On the underside of a small classroom drone, a fingertip must be able to work a switch that sits deep inside the body. The part slides in an upright sleeve whose top is z = 0, with a bore of 2.2 mm there and 2.3 mm at the outer floor, z −5.7; the sleeve is 3.7 mm across at its top. The floor has a dimple 4.6 mm wide and 0.6 mm deep round the bore, and nothing may stand out below the floor. The switch's 1.5 mm plunger faces down at z 10.3, needs 1.5 N and moves 0.15 mm; its spring is the only return. The part is dropped in from above before the body is closed, must not fall out, and 60,000 are needed a year.

The job is to carry a 1.5 N push over 16 mm, so a plain nylon pin does it, injection moulded. A collar 3.2 mm across and 0.8 mm thick rests on the sleeve's top and keeps the pin from dropping out. Its lower end is then flush with the floor at z −5.7, where a fingertip reaches it in the dimple but a table doesn't press it.

The upper end stops at z 9.95. That leaves 0.35 mm of free travel, so tolerances don't hold the switch down, and the whole stroke is 0.5 mm.

The pin is 2 mm across under the collar and narrows slightly toward both ends. The mould parts at the collar's underside and both halves draw off freely. The outer tip is rounded by 0.4 mm.

The part in CadQuery (millimetres):

```python
"""Pairing button. A pin that slides in the chassis's sleeve and reaches up to its switch."""

import cadquery as cq

FLOOR = 6.3
PAIR_D = 2
PAIR_GUIDE, PAIR_COLLAR = 12, (3.2, 0.8)  # top of the button's sleeve; the collar that rests on it
MAIN_Z = 23.9
SWITCH_HIGH = 1.6
PAIR_GAP = 0.35

r, (collar, thick), taper = PAIR_D / 2, PAIR_COLLAR, 0.01
tip, top = FLOOR - PAIR_GUIDE, MAIN_Z - SWITCH_HIGH - PAIR_GAP - PAIR_GUIDE
button = (
    cq.Workplane("XZ")
    .polyline([
        (0, tip),
        (r + taper * tip, tip),
        (r, 0),
        (collar / 2, 0),
        (collar / 2 - 0.02, thick),
        (r - 0.1, thick),
        (r - 0.1 - taper * top, top),
        (0, top),
    ])
    .close()
    .revolve(360, (0, 0, 0), (0, 1, 0))
    .faces("<Z")
    .edges()
    .fillet(0.4)
)

result = button
```
